Please design the lower half of the clamp that holds a spraying helicopter's landing gear to its frame. Take the leg tube's axis as datum. The tube is 18 mm across and runs level through the clamp. Above it sits the fixed upper half, 38 mm wide across the tube and 16 mm long along it. Its flat face ends 0.5 mm above the axis and has two M4 threads, 14 mm either side of the axis.

In flight the tanks, their liquid and the landing gear hang from four of these clamps, 24 kg in all. With a factor of two for gusts, the worst one takes 130 N downwards. Level landings press the tube into the upper half. The clamp must grip the tube so that it cannot slide or turn, and it will meet mud and crop chemicals. We need 800 a year.

The cap has to carry 130 N between two screws 28 mm apart and still squeeze the tube. I mill it from 6061-T6, anodised against the chemicals, as a plain block with half an 18 mm bore. It matches the upper half at 38 x 16 mm.

Its flat face stops 0.5 mm short of the tube's axis, so a 1 mm gap stays open and the screws clamp the tube before the halves meet.

The block reaches 12 mm below the axis, which leaves 3 mm under the tube. Taken as a point load, 130 N gives 130 × 28 / 4 = 910 N mm there. On a section of 16 × 3² / 6 = 24 mm³ that is 38 MPa, low for this alloy. Tightening the screws bends it more, so their torque must be limited and tested. The constant outline is milled in one set-up; the second only faces off the carrier, and the holes are drilled in a jig.

The part in build123d (millimetres):

```python
"""Leg cap. The tube's axis is z, and +y points down."""

from functools import cache
from build123d import *

CLEAR = {3: 3.4, 4: 4.5, 5: 5.5, 6: 6.6, 8: 9.0}
GEAR_D = 18
SADDLE_W = 38
SADDLE_T = 16
SADDLE_BOLT = 14
SPLIT = 0.5  # half the gap of a split clamp
Y = Vector(0, 1, 0)
Z = Vector(0, 0, 1)
SIDES = (1, -1)


def outline(points, radius=0):
    """A face through corners (u, v) or (u, v, radius)."""
    face = Face(Wire.make_polygon([(*p[:2], 0) for p in points]))
    for p in points:
        if r := (p[2] if len(p) > 2 else radius):
            face = face.fillet_2d(r, [face.vertices().sort_by_distance((*p[:2], 0))[0]])
    return face if face.normal_at().Z > 0 else -face


def mirrored(points):
    """A whole outline from its right half."""
    return points + [(-p[0], *p[1:]) for p in points[::-1]]


def rod(start, way, d, length, mode=Mode.ADD):
    add(Solid.make_cylinder(d / 2, length, Plane(Vector(start), z_dir=way)), mode=mode)


def hole(start, way, d, depth):
    rod(start, way, d, depth, Mode.SUBTRACT)


def half_clamp(points, bore, thickness):
    """Half a clamp round a tube along z, from the right half of its outline."""
    extrude(outline(mirrored(points)), thickness / 2, both=True)
    hole((0, 0, -thickness / 2), Z, bore, thickness)


@cache
def make_leg_cap():
    with BuildPart() as cap:
        half_clamp([(SADDLE_W / 2, SPLIT), (SADDLE_W / 2, 12, 1)], GEAR_D, SADDLE_T)
        for s in SIDES:
            hole((s * SADDLE_BOLT, 0, 0), Y, CLEAR[4], 12)
    return cap.part


result = make_leg_cap()
```
